- Holds a 2.3 kg laser welding head at an angle on a robot's tool adapter.
- Side view, datum on the adapter's flat, 1.2 mm in from its upper edge: x along the flat, z out of it.
- Adapter: two M6 threads at x = 13, 14 mm apart; two 5 mm locating holes at x = 8, 31 mm apart.
- Head: it lies on the outer side, and its flat mounting face looks back inward, tilted 27° down from the adapter's flat. Two 5 mm locating holes on the centre line at (96.0, −0.2) and (137.0, −21.1); four M5 threads on 32 x 22 mm, centred 26 mm beyond the first.
- Worst load: an emergency stop, about 300 N at the head, 200 mm from the M6 screws.
- The head must return to its place after removal.
- Weld spatter; 300 a year.

Two flat faces at 27° suggest a bent strap. I laser-cut S355 plate, 48 mm wide and 8 mm thick, and bend it once with an 8 mm inside radius. The legs are 80 and 72 mm.

The stop puts 300 × 0.2 = 60 N m on the row of M6 holes, where 34.8 mm of width is left: 60,000 / (34.8 × 8² / 6) = 162 MPa, under half the steel's yield.

Bending shifts holes, so the locating holes are reamed afterwards in a jig. Each leg gets a 5 mm hole for a round dowel and a 4 mm hole for the shank of a diamond pin. The dowel fixes the place and the diamond pin only the angle, so a small error in their distance doesn't jam the joint. The diamond pin's 5 mm head can't slip through its 4 mm hole. The head's screws have 5.8 mm holes and leave locating to the pins.

The model, in build123d:

```python
"""Head bracket."""

import math
from typing import NamedTuple
from build123d import *

CLEARANCE = {3: 3.4, 4: 4.5, 5: 5.5, 6: 6.6, 8: 9, 10: 11, 14: 15.5, 16: 18}
DRILL_POINT = 140


class Holes(NamedTuple):
    """Like holes. Each place stands on the face, with its z out of the metal."""
    places: list
    d: float
    depth: float
    pitch: float = 0  # tapped
    seat: tuple = ()  # counterbore: diameter, depth
    reamed: bool = False

    @property
    def core(self):
        return round(self.d - self.pitch + 0.001, 1) if self.pitch else self.d

    @property
    def drilled(self):
        return self.depth + 3 * self.pitch


def corners(across, along, centre=(0, 0)):
    """Spots at the corners of a rectangle."""
    return [(centre[0] + u * across / 2, centre[1] + v * along / 2) for u, v in ((1, 1), (-1, 1), (-1, -1), (1, -1))]


def place(way, level, spot=(0, 0), spin=0):
    """A place with its z along way ("+X" ... "-Z"), at level on that axis; spot gives the two other coordinates."""
    axis, sign = "XYZ".index(way[1]), int(way[0] + "1")
    origin = [*spot[:axis], level, *spot[axis:]]
    return Location(Plane(origin, x_dir=(0, 1, 0) if axis == 0 else (1, 0, 0), z_dir=[sign * (k == axis) for k in range(3)])) * Rot(0, 0, spin)


def on(way, level, spots):
    return [place(way, level, spot) for spot in spots]


def clear(size, places, thickness, seat=()):
    """Clearance holes through a wall."""
    return Holes(places, CLEARANCE[size], thickness + 0.5, seat=seat)


def reamed(d, places, depth):
    """H7 holes for dowels and diamond pins."""
    return Holes(places, d, depth, reamed=True)


class DiamondPin(NamedTuple):
    """It only clocks a part that a pilot or a round dowel locates: its two lands bear, and its relieved flanks leave room along the line between the two."""
    d: float
    shank_d: float
    shank: float  # lengths
    head: float
    land: float


STRAP_W = 48
STRAP_T = 8
STRAP_LEGS = (80, 72)
STRAP_BEND = 27
STRAP_R = 8
STRAP_SPOTS, HEAD_SPOTS, HEAD_HOLE = [(13, 7), (13, -7)], corners(32, 22, (44, 0)), 5.8
HEAD_AT = Pos(STRAP_LEGS[0], 0, STRAP_T) * Rot(0, STRAP_BEND, 0)
STRAP_DOWEL, STRAP_DOWEL_OUT = (5, 12), 5  # a dowel and a diamond pin are pressed into each leg of the bracket, and stand out into the adapter and the head
STRAP_PIN = DiamondPin(STRAP_DOWEL[0], 4, STRAP_DOWEL[1] - STRAP_DOWEL_OUT, STRAP_DOWEL_OUT, 1.2)  # its head is a shoulder, and takes 0.11 of error in the distance of the two holes
STRAP_DOWEL_SPOTS, HEAD_DOWEL_SPOTS = [(8, 15.5), (8, -15.5)], [(18, 0), (64, 0)]
STRAP_DOWELS, STRAP_PIN_HOLES = (reamed(d, [Pos(*near, STRAP_T), HEAD_AT * Pos(*far)], STRAP_T + 1) for d, near, far in zip((STRAP_DOWEL[0], STRAP_PIN.shank_d), STRAP_DOWEL_SPOTS, HEAD_DOWEL_SPOTS))
PLANES = {"X": Plane.YZ.offset, "Y": lambda y: Plane.XZ.offset(-y), "Z": Plane.XY.offset}


def outline(points):
    """A flat face through corners (u, v) or (u, v, radius)."""
    edges, ends = [], []
    for a, b, c in zip(points[-1:] + points[:-1], points, points[1:] + points[:1]):
        corner, radius = Vector(b[:2]), b[2] if len(b) > 2 else 0
        back, ahead = (Vector(a[:2]) - corner).normalized(), (Vector(c[:2]) - corner).normalized()
        half = math.radians(back.get_angle(ahead)) / 2
        ends.append((corner + back * (radius / math.tan(half)), corner + ahead * (radius / math.tan(half))))
        if radius:
            edges.append(Edge.make_three_point_arc(ends[-1][0], corner + (back + ahead).normalized() * (radius / math.sin(half) - radius), ends[-1][1]))
    edges += [Edge.make_line(a[1], b[0]) for a, b in zip(ends, ends[1:] + ends[:1])]
    return upward(Face(Wire(edges)))


def upward(face):
    return face if face.normal_at().Z > 0 else -face


def at_level(axis, level, sketch):
    return PLANES[axis](level).location * sketch


def prism(axis, start, end, sketch, edge=0, taper=0):
    """A sketch extruded along an axis from start to end; edge rounds the far end."""
    way = Vector(*[(end > start) * 2 - 1 if name == axis else 0 for name in "XYZ"])
    face = at_level(axis, start, sketch)
    with BuildPart() as body:
        extrude(face if face.normal_at().dot(way) > 0 else -face, abs(end - start), taper=taper)
        if edge:
            fillet(body.faces().sort_by(Axis((0, 0, 0), way))[-1].edges(), edge)
    return body.part


def cut(*bodies):
    add(list(bodies), mode=Mode.SUBTRACT)


def drill(*patterns):
    """Takes the holes out of the piece that is being built, with the drill's point."""
    cutters = []
    for holes in patterns:
        point = holes.core / 2 / math.tan(math.radians(DRILL_POINT / 2))
        mouth = [(holes.seat[0] / 2, 0.5), (holes.seat[0] / 2, -holes.seat[1]), (holes.d / 2, -holes.seat[1])] if holes.seat else [(holes.d / 2, 0.5)]
        side = [(0, 0.5), *mouth, (holes.d / 2, -holes.depth), (holes.core / 2, -holes.depth), (holes.core / 2, -holes.drilled), (0, -holes.drilled - point)]
        cutter = Solid.revolve(Face(Wire.make_polygon([(r, 0, z) for r, z in dict.fromkeys(side)])), 360, Axis.Z)
        cutters += [spot * cutter for spot in holes.places]
    cut(*cutters)


tip, knee = (HEAD_AT * Pos(STRAP_LEGS[1], 0, 0)).position, STRAP_LEGS[0] - STRAP_T * math.tan(math.radians(STRAP_BEND / 2))
under = (HEAD_AT * Pos(STRAP_LEGS[1], 0, -STRAP_T)).position
side = [(0, 0), (knee, 0, STRAP_R), (under.X, under.Z), (tip.X, tip.Z), (STRAP_LEGS[0], STRAP_T, STRAP_R + STRAP_T), (0, STRAP_T)]
with BuildPart() as bracket:
    add(prism("Y", -STRAP_W / 2, STRAP_W / 2, outline(side)))
    drill(clear(6, on("+Z", STRAP_T, STRAP_SPOTS), STRAP_T), Holes([HEAD_AT * Pos(*spot) for spot in HEAD_SPOTS], HEAD_HOLE, STRAP_T + 0.5), STRAP_DOWELS, STRAP_PIN_HOLES)

result = bracket.part
```
